Two of these go in each instrument's door, so 400 a year. One keeps the door shut against a steel tab; the other works a reed switch, whose plastic case begins 1 mm behind the tab's face.

Each holds a disc magnet, 6 mm across and 3 thick. Take the tab's face as zero depth and the magnet's centre as the origin. The door is 3 mm acrylic. Its side wall runs away from the steel, with its inner face 5.5 mm to one side of the magnet's centre, and has two M2.5 clearance holes, 5 mm above and below centre, at a depth of 7.5 mm. At 12 mm depth the wall starts to curve into the door's front. Moving parts pass 10.5 mm away on the other side. At the tab the magnet, not its holder, must touch the steel, and every closing ends on it.

The holder must not draw off the magnet's field, since one of the pair works a reed switch, so it is aluminium: a small milled block of 6061, anodised black.

The magnet is glued into a flat-bottomed pocket, 6.1 mm across and 2.8 deep. It stands 0.2 mm proud and meets the steel first. The closing force presses it into the pocket, not against the glue.

The block is 10 x 18 mm and 11.3 deep. One side lies flat on the door's wall. Its far end is at 11.5 mm depth, just before the wall begins to curve, and the other side stops 4.5 mm from the magnet's centre, 6 mm short of the moving parts. Two M2.5 threads run right through the 10 mm width, so the acrylic needs only plain holes.

CAD program (build123d, mm):

```python
"""Magnet holder.

z = 0 is the block's face on the magnet's side, 0.2 mm short of the tab's face, so a depth from the tab is 0.2 - z. The door's wall lies on the -X side, and y runs up the door."""

import math
from collections import namedtuple
from build123d import *

UP = (0, 0, 1)
DOWN = (0, 0, -1)
BACK = (0, 1, 0)
RIGHT = (1, 0, 0)
PITCH = {2: 0.4, 2.5: 0.45, 3: 0.5, 4: 0.7, 5: 0.8, 6: 1, 6.35: 25.4 / 28}
GLUE_GAP = 0.1
TOWER_RIGHT = 41
SEAM = 2
DOOR_T = 3
DOOR_SCREW_Y = -5.5
CATCH_SCREWS = (-5, 5)
MAGNET_X = 32.5


def rect(x0, x1, y0, y1, r=0):
    return [(x0, y0, r), (x1, y0, r), (x1, y1, r), (x0, y1, r)]


def outline(corners):
    """A face through corners (x, y) or (x, y, radius)."""
    spots, bends = [Vector(c[0], c[1]) for c in corners], []
    for k, c in enumerate(corners):
        p, r = spots[k], c[2] if len(c) > 2 else 0
        a, b = (spots[k - 1] - p).normalized(), (spots[(k + 1) % len(spots)] - p).normalized()
        half = math.acos(max(-1, min(1, a.dot(b)))) / 2
        bends.append((p + a * (r / math.tan(half)), p + (a + b).normalized() * (r / math.sin(half) - r), p + b * (r / math.tan(half))) if r else (p,))
    edges = []
    for here, there in zip(bends, bends[1:] + bends[:1]):
        if len(here) == 3:
            edges.append(Edge.make_three_point_arc(*here))
        if (there[0] - here[-1]).length > 1e-6:
            edges.append(Edge.make_line(here[-1], there[0]))
    face = Face(Wire(edges))
    return face if face.normal_at().Z > 0 else -face


def half_section(profile):
    return Plane.XZ * outline(profile)


def facing(at, way):
    """The place at this point whose z points that way."""
    return Location(Plane(at, x_dir=BACK if abs(way[0]) > 0.99 else RIGHT if abs(way[0]) < 1e-9 else UP, z_dir=way))


Holes = namedtuple("Holes", "kind d points along depth through mouth")


def pocketed(d, points, along, depth):
    """A seat with a flat floor, for a glued magnet of this diameter."""
    return Holes("flat", d + GLUE_GAP, points, along, depth, False, 0)


def tapped(m, points, along, depth, through=False):
    return Holes("tap", m, points, along, depth, through, 0)


def pilot(h):
    """Diameter and full depth of the drill that goes ahead of a tap, reamer or boring head."""
    if h.kind == "bore":
        return h.d - 0.5, h.depth
    if h.kind == "tap":
        return round((h.d - PITCH[h.d]) * 20 + 0.01) / 20, h.depth + (0 if h.through else 2 * PITCH[h.d])
    return (round((h.d - 0.2) * 20) / 20, h.depth + (0 if h.through else 0.6)) if h.kind == "ream" else (h.d, h.depth)


def cut_holes(*groups):
    """Sinks these holes into the part that is being built."""
    for h in groups:
        core, deep = pilot(h)
        mouth = [(0, 0.2), (h.mouth / 2, 0.2), (h.mouth / 2, 0), (h.d / 2, (h.d - h.mouth) / 2)] if h.mouth else [(0, 0.2), (h.d / 2, 0.2)]
        end = [(h.d / 2, -h.depth), (core / 2, -h.depth), (core / 2, -deep), (0, -deep)] if deep > h.depth else [(h.d / 2, -h.depth), (0, -h.depth)]
        tool = Solid.revolve(half_section(mouth + end), 360, Axis.Z)
        add([facing(p, tuple(-Vector(h.along))) * tool for p in h.points], mode=Mode.SUBTRACT)


CATCH_W, CATCH_H, CATCH_DEPTH, MAGNET_D, MAGNET_PROUD = 10, 18, 11.3, 6, 0.2
CATCH_EDGE = MAGNET_X - (TOWER_RIGHT - DOOR_T)
CATCH_HOLES = {"magnet": pocketed(MAGNET_D, [(0, 0, 0)], DOWN, 3 - MAGNET_PROUD),
               "screws": tapped(2.5, [(CATCH_EDGE, v, DOOR_SCREW_Y - SEAM + MAGNET_PROUD) for v in CATCH_SCREWS], RIGHT, CATCH_W, True)}

with BuildPart() as holder:
    extrude(outline(rect(CATCH_EDGE, CATCH_EDGE + CATCH_W, -CATCH_H / 2, CATCH_H / 2, 1)), -CATCH_DEPTH)
    cut_holes(*CATCH_HOLES.values())

result = holder.part
```
